- Carries a robot's circuit board, where the umbilical's 37-way connector plugs in.
- Datum: the board's centre, x toward the connector.
- Board: 52 × 72 mm, holes at x −21.5 and 16.88, y ±31.75. It stands on M3 standoffs with 4.2 mm shanks pressed in from below; their upper ends are 8 mm above the plate's underside.
- Support: the flat top of a narrow beam, with M4 threads at (−4.5, ±19). Everything else overhangs.
- An air fitting ends at y 40.
- Loads: the board's weight and plugging by hand. The umbilical hangs from its own grip.
- Build one a year.

The plate only has to be flat, stiff enough for plugging by hand, and larger than the board. I cut it by laser from 3.04 mm aluminium sheet, with no bends.

At 56 × 78 mm it stands 2 mm outside the board along x and 3 mm along y, which shields the board's edges. It also stays 1 mm short of the air fitting. The corners are rounded to 4 mm.

Four 4.2 mm holes take the standoffs. They are drilled after cutting, because a press fit needs a truer hole than the laser leaves. Two 4.5 mm holes take M4 button heads. These stand about 2.2 mm high, and the board is 5 mm above the plate, so they clear its underside.

The model, in FreeCAD:

```python
"""Junction plate."""

import FreeCAD as App
import Part
from FreeCAD import Vector

BOTH = (-1, 1)
CLEAR = {"M4": 4.5}

TAIL_X = 267
BOARD_AT = (279, -114)
BOARD_SIZE = (52, 72)
STANDOFF_D = 4.2
DSUB_EARS = 63.5
DSUB_EAR_INSET = 9.12
BOARD_HOLES = [(x, s * DSUB_EARS / 2) for x in (-BOARD_SIZE[0] / 2 + 4.5, BOARD_SIZE[0] / 2 - DSUB_EAR_INSET) for s in BOTH]
JUNCTION_T, JUNCTION_SIZE, JUNCTION_CORNER = 3.04, (56, 78), 4
JUNCTION_FIXING = [(7.5, BOARD_AT[1] + s * 19) for s in BOTH]
JUNCTION_SCREWS = [(TAIL_X + x - BOARD_AT[0], y - BOARD_AT[1]) for x, y in JUNCTION_FIXING]


def drill(shape, points, d):
    """Cuts like holes right through the plate."""
    holes = [Part.makeCylinder(d / 2, JUNCTION_T + 2, Vector(x, y, -1)) for x, y in points]
    return shape.cut(holes)


width, length = JUNCTION_SIZE
plate = Part.makeBox(width, length, JUNCTION_T, Vector(-width / 2, -length / 2, 0))
corners = [e for e in plate.Edges if e.BoundBox.ZLength > JUNCTION_T / 2]
plate = plate.makeFillet(JUNCTION_CORNER, corners)
plate = drill(plate, JUNCTION_SCREWS, CLEAR["M4"])
plate = drill(plate, BOARD_HOLES, STANDOFF_D)

result = plate
Part.show(result)
```
